Every leg of a six-legged positioning machine needs a plate that identifies it. The plate sits on the flat end of the leg's black anodised aluminium belt housing, a face 72 mm wide and 35 mm high with nothing else on it. That housing is closed and may not be drilled. Cables hang close by and can brush against the plate, and technicians handle the leg by this end. There is no load, the laboratory is dry, and twelve plates are needed a year.

With no drilling allowed, the plate is glued on, so it needs a flat back and no holes.

I take 1 mm brass sheet. It stays flat, stands out clearly against the black housing and needs no coating in a dry room.

At 46 × 24 mm it leaves 13 mm at each side and 5.5 mm above and below, so it can be placed by eye without reaching the housing's edges. The corners are rounded to 2 mm, because cables and hands pass there and a sharp corner would catch and start to lift.

It is laser-cut from sheet, which needs no tool for twelve a year. The whole front stays free for marking.

The part in CadQuery (millimetres):

```python
"""Name plate."""

import cadquery as cq

NAME_PLATE = (46, 24, 1)

result = (
    cq.Workplane("XY")
    .box(*NAME_PLATE, centered=(True, True, False))
    .edges("|Z")
    .fillet(2)
)
```
